- A miniature motor's screw turns and pushes with its ball tip against a nylon part. This piece goes between them and takes the wear.
- Ball: 0.8 mm across, 0.3 N, turning on the spot.
- Datum: the floors of two facing seats, 12.9 mm apart. The 12 mm screw and one of these pieces at each end fit between them, with 0.3 mm left for play and glue.
- The tightest seat is 4.2 × 3.6 mm with 0.8 mm corner radii, and 0.15 mm deep.
- The screw may sit a few tenths off centre.
- Water may reach it. Eighty a year.

Bare nylon would pit: a 0.8 mm ball at 0.3 N presses on it with a peak of about 110 MPa, more than it can bear. Hard-rolled 301 stainless takes the ball and resists water. Its 13.2 mm² face then spreads the same force to about 0.02 MPa on the nylon.

The thickness follows from the stack: (12.9 − 12 − 0.3) / 2 = 0.3 mm, a normal strip gauge. Half of it stands above the 0.15 mm seat.

At 4 × 3.4 mm it drops into the tightest seat with 0.1 mm to spare along each side, and a screw that is slightly off centre still lands well inside it. The corners have a 0.7 mm radius, which leaves 0.1 mm all round. A 0.5 mm radius would leave only 0.02 mm to the seat's 0.8 mm corners: a piece cut 0.03 mm too long and too wide would catch there and sit proud. It is cut flat from strip, which needs no die at this number, then deburred and blackened.

The model, in build123d:

```python
"""Thrust shim."""

from build123d import *

SHIM_SIZE, SHIM_THICK, SHIM_CORNER = (4, 3.4), 0.3, 0.7  # the corner runs 0.1 inside the seat's 0.8


def sheet_blank(length, width, corner, thick):
    with BuildPart() as sheet:
        with BuildSketch():
            RectangleRounded(length, width, corner)
        extrude(amount=thick)
    return sheet.part


result = sheet_blank(*SHIM_SIZE, SHIM_CORNER, SHIM_THICK)
```
